A belt pulley drives the wave generator of a robot's wrist reducer through this shaft. Distances run outward from the generator's end face.

- Generator: Ø14 bore reaching 16 mm inward, 5 mm key; an M4 screw through its floor draws the shaft home.
- Inner bearing: 25 x 37 x 7, from 2 to 9 mm.
- Lip seal for Ø25: from 10 to 17 mm, pushed on from outside, with grease on its inner side.
- Pulley: Ø19 bore, 6 mm key, from 23 to 40 mm.
- Loose collar: 15.1 mm bore, from 40 to 43.5 mm.
- Outer bearing: 15 x 28 x 7, from 43.5 to 50.5 mm; an end washer and M6 screw clamp the row.
- 7 N m peak, 280 N belt pull, 3,600 rpm.
- Build rate: 300 a year.

At 7 N m and 280 N the stresses are low. The seal decides more than strength: its lip runs at π x 0.025 x 60 = 4.7 m/s, which would wear a groove in soft steel. C45 can be induction hardened just there and ground, while the rest stays easy to turn and key.

Diameters step down outward, 28, 25, 19 and 15 mm, so both bearings, the pulley and the collar go on from one end. The 2 mm collar at Ø28 parts the generator from the inner bearing. The Ø25 land ends in a taper 3 mm long and 1 mm deep, which opens the seal's lip without cutting it.

The Ø19 and Ø15 seats each end 0.5 mm short of the parts on them. The end screw therefore clamps bearing, collar and pulley against the shoulder, and the washer never bottoms on the shaft. The whole shaft is 65 mm long.

The part in build123d (millimetres):

```python
"""J5 input shaft. z points outward from the shaft's inner end; the generator's end face is at z = 15."""

import math
from dataclasses import dataclass
from build123d import *

FOREARM = 930  # J3 to the wrist centre


def across_y(y, way=1, x=0, z=0):
    return Plane((x, y, z), x_dir=(1, 0, 0), z_dir=(0, way, 0))


def across_z(z, way=1, x=0, y=0):
    return Plane((x, y, z), x_dir=(1, 0, 0), z_dir=(0, 0, way))


def polar(radius, angle):
    return radius * math.cos(math.radians(angle)), radius * math.sin(math.radians(angle))


def circle_of(count, pcd, start=0):
    return tuple(polar(pcd / 2, start + 360 * k / count) for k in range(count))


CENTRE = ((0, 0),)
LEAD_IN = 0.8
MOTOR_STEP = (2.2, 1.15)


@dataclass(frozen=True)
class Holes:
    """Like holes in a face whose normal points out of the metal. kind: drill, tap, fine (tapped 1.5) or ream; head: a counterbore's diameter and depth."""

    face: Plane
    at: tuple
    d: float
    depth: float
    kind: str = "drill"
    through: bool = False
    head: tuple = ()

    def places(self, lift=0):
        return [self.face.location * Pos(u, v, lift) for u, v in self.at]


@dataclass(frozen=True)
class Seat:
    """A round machined face or bore, depth below its mouth. cored: the hole that is already there; fit: H7, with a lead-in; boss: what stays standing in its middle."""

    mouth: Plane
    d: float
    depth: float
    cored: float = 0
    fit: bool = False
    lead: float = LEAD_IN
    boss: float = 0


@dataclass(frozen=True)
class Motor:
    """AC servo with brake and absolute encoder. The flange face is z = 0, the shaft points to +z and the sockets to +x."""

    name: str
    kg: float
    flange: float
    corner: float
    plate: float
    spigot: float
    spigot_h: float
    pcd: float
    screw: int
    shaft: float
    shaft_length: float
    shoulder: float
    key: tuple  # width, and its top from the axis
    end_screw: int
    body: float
    flat: float
    length: float
    cap: float
    overall: float
    bearing: tuple  # bore, outside, width
    power: tuple  # thread and height of the power socket
    signal: tuple  # and of the encoder's, which is a size smaller
    flying: bool = False  # it has leads of its own, which leave by moulded outlets in place of the sockets

    @property
    def bolts(self):
        return circle_of(4, self.pcd, 45)

    @property
    def end_hole(self):
        return Holes(across_z(self.shaft_length), CENTRE, self.end_screw, 2.5 * self.end_screw, "tap")

    @property
    def sockets(self):
        """The faces of the power and of the encoder socket."""
        power, encoder = (self.body / 2 + self.power[1], -0.75 * self.length), (self.cap / 2 + self.signal[1], -(self.length + self.overall) / 2)
        return [Plane((x, 0, z), x_dir=(0, 0, 1), z_dir=(1, 0, 0)).location for x, z in (power, encoder)]

    def ring_seat(self, face):
        return Seat(face, self.spigot + 2 * MOTOR_STEP[0], MOTOR_STEP[1], self.spigot - 6)

    def seat(self, face, depth, cored=0):
        """The pilot bore, under the O-ring's step."""
        return Seat(face.offset(-MOTOR_STEP[1]), self.spigot, depth - MOTOR_STEP[1], cored, True, 0.3)


@dataclass(frozen=True)
class Reducer:
    """The output face is z = 0 and the input side is +z. The case's flange runs from z = front to z = seat."""

    name: str
    kg: float
    ratio: float
    flange: float
    pilot: float
    front: float
    seat: float
    length: float
    output: float
    case_screws: tuple  # size, count, pitch circle
    output_screw: int
    output_at: tuple
    dowel: tuple  # diameter, radius
    crank: tuple = ()  # radius, journal, planet gear
    bore: float = 0

    @property
    def case_at(self):
        return circle_of(*self.case_screws[1:], 180 / self.case_screws[1])

    @property
    def dowel_at(self):
        return ((self.dowel[1], 0),)

    @property
    def output_ring(self):
        """Mean diameter of the O-ring in the output face; a strain wave unit has it inside the screws."""
        return self.output - 10 if self.crank else 2 * self.dowel[1] - 14

    @property
    def output_holes(self):
        return Holes(across_z(0, -1), self.output_at, self.output_screw, 2 * self.output_screw, "tap")


SMALL = Motor("AC servo motor 80 frame, 400 V 750 W, 2.4 N m, to 5000 rpm, shaft seal, 24 V 2.5 N m brake, absolute encoder, PTC thermal protector", 3, flange=80, corner=104, plate=8, spigot=70, spigot_h=3, pcd=90, screw=5, shaft=19,
              shaft_length=35, shoulder=4, key=(6, 12), end_screw=6, body=76, flat=52, length=106, cap=74, overall=128, bearing=(22, 44, 12), power=(17, 6), signal=(12, 6))
R5 = Reducer("strain wave reducer size 32, 80:1, 153 N m, with crossed-roller bearing", 3.2, 80, flange=138, pilot=110, front=26, seat=40, length=62, output=90,
             case_screws=(5, 12, 126), output_screw=6, output_at=circle_of(8, 70, 22.5), dowel=(5, 35))
BELT_WIDTH = 15
J5_OUTPUT_Y = 60
BELT_Y = J5_OUTPUT_Y + R5.length + 18  # behind the reducer lie a gap, the input shaft's bearing and its seal
J5_BEARING = (25, 37, 7)
BRIDGE_BEARING = (15, 28, 7)
J5_FLOOR = across_y(J5_OUTPUT_Y + R5.length + 3, -1, FOREARM)
PULLEY_Y = BELT_Y + 6
PULLEY_H = BELT_WIDTH + 2


def outline(points):
    """A face through corners (u, v), or (u, v, radius) where they are rounded."""
    points = list(points)
    if sum(a[0] * b[1] - a[1] * b[0] for a, b in zip(points, points[1:] + points[:1])) < 0:
        points.reverse()
    with BuildSketch() as sketch:
        Polygon(*(p[:2] for p in points), align=None)
        for u, v, radius in (p for p in points if len(p) > 2):
            fillet(sketch.vertices().sort_by_distance((u, v, 0))[0], radius)
    return sketch.face()


def hull(r0, length, r1):
    """Two circles on the u axis and the tangents between them."""
    angle = math.degrees(math.acos((r0 - r1) / length))
    (u0, v0), (u1, v1) = polar(r0, angle), polar(r1, angle)
    with BuildSketch() as sketch:
        with BuildLine():
            ThreePointArc((u0, v0), (-r0, 0), (u0, -v0))
            Line((u0, -v0), (length + u1, -v1))
            ThreePointArc((length + u1, -v1), (length + r1, 0), (length + u1, v1))
            Line((length + u1, v1), (u0, v0))
        make_face()
    return sketch.face()


def turn(profile, on=Plane.XY, mode=Mode.ADD):
    """Revolves a profile of (radius, height) about the plane's normal."""
    half = Plane(on.origin, x_dir=on.x_dir, z_dir=-on.y_dir)
    revolve(half * outline(profile), Axis(on.origin, on.z_dir), mode=mode)


def prism(face, low, high, on=Plane.XY, mode=Mode.ADD):
    extrude(on.offset(low) * face, high - low, dir=on.z_dir, mode=mode)


def drill(*patterns):
    for h in patterns:
        cutters = [Solid.make_cylinder(d / 2, depth + 0.5, Plane.XY.offset(-depth)) for d, depth in filter(None, ((h.d, h.depth + h.through * 0.5), h.head))]
        for cutter in cutters:
            add([at * cutter for at in h.places()], mode=Mode.SUBTRACT)


COLLAR_H = 3.5
BRIDGE_BEARING_Y = PULLEY_Y + PULLEY_H + COLLAR_H
STUB_L, STUB_D, STUB_KEY, KEY_L = 15, 14, (5, 9), 12
SHAFT_Y = J5_OUTPUT_Y + R5.length + 1 - STUB_L
SHAFT_STEPS = tuple(y - SHAFT_Y for y in (J5_FLOOR.origin.Y, PULLEY_Y, PULLEY_Y + PULLEY_H - 0.5, BRIDGE_BEARING_Y + BRIDGE_BEARING[2] - 0.5))
SHAFT_DS = (J5_BEARING[0], SMALL.shaft, BRIDGE_BEARING[0])
SHAFT = [(0, 0), (STUB_D / 2 - 0.5, 0), (STUB_D / 2, 0.5), (STUB_D / 2, STUB_L), (14, STUB_L), (14, SHAFT_STEPS[0]),
         *(corner for d, low, high, (deep, long) in zip(SHAFT_DS, SHAFT_STEPS, SHAFT_STEPS[1:], ((1, 3), (0.5, 0.5), (0.5, 0.5))) for corner in ((d / 2, low), (d / 2, high - long), (d / 2 - deep, high))),
         (0, SHAFT_STEPS[3])]
SHAFT_KEYS = ((STUB_KEY, STUB_L / 2, KEY_L), (SMALL.key, SHAFT_STEPS[1] + PULLEY_H / 2 - 0.5, KEY_L))  # DIN 6885 A: key, middle, length
SHAFT_HOLES = (Holes(across_z(0, -1), CENTRE, 4, 10, "tap"), Holes(across_z(SHAFT_STEPS[3]), CENTRE, SMALL.end_screw, 13, "tap"))


def key_face(width, length):
    return Pos(width / 2 - length / 2, 0) * hull(width / 2, length - width, width / 2)


def key_seat(key, middle):
    """The floor of a square key's seat in a shaft along z."""
    return Plane((key[1] - key[0], 0, middle), x_dir=(0, 0, 1), z_dir=(1, 0, 0))


with BuildPart() as shaft:
    turn(SHAFT)
    for key, middle, length in SHAFT_KEYS:
        prism(key_face(key[0], length), 0, key[0], key_seat(key, middle), Mode.SUBTRACT)
    drill(*SHAFT_HOLES)

result = shaft.part
```
